This is the hand control that locks the tilt of a desk microphone. The user slackens it half a turn, sets the angle and tightens it again; now and then it comes right out to release the microphone.

Take the outer face of the stand's eye as datum. The eye is 19 mm across. A steel washer, 10 mm outside and 1 mm thick, lies on that face under your part. Inside the eye is a nut with an M5 thread whose mouth is 2 mm below the face and which has 9 mm of full thread. The microphone's frame swings past 16 mm from the screw axis, so nothing may reach that far.

Tightening takes up to 1 N m by finger and thumb and makes about 1000 N of pull. It is used indoors, and we need 300,000 a year.

1000 N belongs on a steel thread, and fingers want plastic, so I mould glass-filled nylon over the head of a standard M5 x 20 hexagon bolt. The hexagon carries the torque into the plastic.

The grip is an oval of 20 x 12 mm, 11 mm high. At 1 N m the fingers push with 50 N at each end of the 20 mm, which is a firm but possible twist. It sweeps 10 mm from the axis, well inside the frame's 16 mm.

A 10 mm stem, 5 mm long, bears on the washer and holds the grip 6 mm off the eye, so fingers get behind it. The bolt head starts 10.5 mm above the bearing face and has 2 mm of plastic over it. That leaves 9.5 mm of bolt: 1 mm for the washer, 2 mm to the nut and 6.5 mm of thread, with 2.5 mm to spare.

Two 3 mm holes, 8 mm deep, core the grip's thick ends from behind, where they are hidden.

The part in FreeCAD (millimetres):

```python
"""Pivot knob. Moulded over the head of the bolt; its stem bears on the washer at z = 0."""

import math
import FreeCAD as App
import Part
from FreeCAD import Vector

DRAFT = 1
STEM_D = 10
STEM_L = 5
GRIP_L, GRIP_W, GRIP_H = 20, 12, 11
BOLT_SUNK = 10.5  # M5 bolt in the knob


def lean(depth, degrees=DRAFT):
    return depth * math.tan(math.radians(degrees))


def ellipse(length, width, z):
    curve = Part.Ellipse(Vector(0, 0, z), length / 2, width / 2)
    return Part.Wire(curve.toShape())


corner = 4 / math.cos(math.radians(30))
hexagon = Part.makePolygon([
    Vector(
        corner * math.cos(math.radians(60 * i)),
        corner * math.sin(math.radians(60 * i)),
        BOLT_SUNK,
    )
    for i in range(6)
] + [Vector(corner, 0, BOLT_SUNK)])
head = Part.Face(hexagon).extrude(Vector(0, 0, 3.5))
bolt = head.fuse(Part.makeCylinder(2.5, BOLT_SUNK))

less = lean(GRIP_H)
top = STEM_L + GRIP_H
knob = Part.makeLoft([
    ellipse(GRIP_L, GRIP_W, STEM_L),
    ellipse(GRIP_L - 2 * less, GRIP_W - 2 * less, top),
], True)
rim = [e for e in knob.Edges if e.CenterOfMass.z > top - 0.1]
knob = knob.makeFillet(0.4, rim)
stem = Part.makeCone(STEM_D / 2 - lean(STEM_L), STEM_D / 2, STEM_L)
knob = knob.fuse(stem)

for s in (-1, 1):
    core = Part.makeCone(1.5, 1.3, GRIP_H - 3, Vector(s * 7, 0, STEM_L))
    knob = knob.cut(core)  # cored from behind

result = knob.cut(bolt)
Part.show(result)
```
